In a quick-exhaust valve, a rubber poppet normally shuts the way to a silencer. When supply pressure drops, it jumps back and lets the cylinder empty. This part is the seat and also holds the silencer. Depths are from the valve block's face.

- Block: a G1/2 thread 14.5 deep, then a 19 mm chamber ending at a wall 36 mm deep. Its mouth, 21.5 mm across, takes an 18 × 2 mm O-ring.
- The cylinder's air enters the chamber from the side through a 15 mm hole, centred at 20.
- Poppet: 5 mm thick, with a flat face 12 mm across. It needs about 3 mm of movement before the wall.
- Silencer: R1/4 thread, 9.5 mm long, on the same axis, outside.
- Air at 6 bar, 10 in a fault, with moisture.
- Yearly quantity 3,000.

The poppet sets the length. With the wall at 36 mm, a 5 mm poppet and 3 mm of movement, the seat's end must stand 28 mm deep.

A 9 mm bore carries the exhaust, 64 mm² of area. The lifted poppet opens π × 9 × 3 = 85 mm² round the edge, so the bore and not the poppet limits the flow. The stem is 13 mm across, which leaves 151 mm² round it for air from the side hole. Its end is chamfered to a 12 mm ring that matches the poppet's face.

The part is turned from 24 mm hexagon bar in C360 brass, which threads cleanly and doesn't rust in damp air. The hexagon is left as a 5 mm head for the spanner and is tapped G1/4 for the silencer. An 18.2 mm neck near the head holds the O-ring and lets the thread run out.

CAD program (FreeCAD, mm):

```python
"""Exhaust seat."""

import FreeCAD as App
import Part
from FreeCAD import Vector
from math import cos, radians, sin, tan

G14_D, G14_PITCH, G14_CORE = 13.16, 1.337, 11.8  # ISO 228 G1/4
G12_D = 20.96  # ISO 228 G1/2
STUD = 11.5  # from the head's underside to the end of the G1/2 thread
PORT = 12.5  # tapped depth of the silencer's G1/4 port, ISO 1179-1
EDGE, LEAD = 0.5, 1  # chamfer at the stem's end; chamfer at the thread's end, and the rim between head and neck
SEAT_AF, SEAT_HEAD = 24, 5
SEAT_D = 13
SEAT_L = 28
SEAT_BORE = 9
SEAT_NECK_D = 18.2
SEAT_NECK_W = 3.15
Z = Vector(0, 0, 1)


def turned(*points):
    """A half section of (diameter, z), revolved."""
    half = [Vector(d / 2, 0, z) for d, z in points]
    face = Part.Face(Part.makePolygon(half + half[:1]))
    return face.revolve(Vector(0, 0, 0), Z, 360)


def hexagon(af, z0, z1):
    r = af / 2 / cos(radians(30))
    flats = [Vector(r * cos(radians(60 * i)), r * sin(radians(60 * i)), z0) for i in range(6)]
    return Part.Face(Part.makePolygon(flats + flats[:1])).extrude(Z * (z1 - z0))


def drill_point(d):
    return d / 2 / tan(radians(59))


def core_depth(pitch, deep):
    return round(deep + 1.5 * pitch + 0.15, 1)


def tapped(d, pitch, core, deep, z):
    """The tapped hole going up from z, with its core drilling."""
    end = z + core_depth(pitch, deep)
    return turned(
        (0, z),
        (d, z),
        (d, z + deep),
        (core, z + deep),
        (core, end),
        (0, end + drill_point(core)),
    )


stem = turned(
    (0, 0),
    (G12_D, 0),
    (G12_D, LEAD),
    (SEAT_NECK_D, LEAD),
    (SEAT_NECK_D, LEAD + SEAT_NECK_W),
    (G12_D, LEAD + SEAT_NECK_W),
    (G12_D, STUD - LEAD),
    (G12_D - 2 * LEAD, STUD),
    (SEAT_D, STUD),
    (SEAT_D, SEAT_L - EDGE),
    (SEAT_D - 2 * EDGE, SEAT_L),
    (0, SEAT_L),
)
seat = hexagon(SEAT_AF, -SEAT_HEAD, 0).fuse(stem).removeSplitter()
seat = seat.cut(Part.makeCylinder(SEAT_BORE / 2, SEAT_HEAD + SEAT_L, Vector(0, 0, -SEAT_HEAD)))
seat = seat.cut(tapped(G14_D, G14_PITCH, G14_CORE, PORT, -SEAT_HEAD))

result = seat.removeSplitter()
Part.show(result)
```
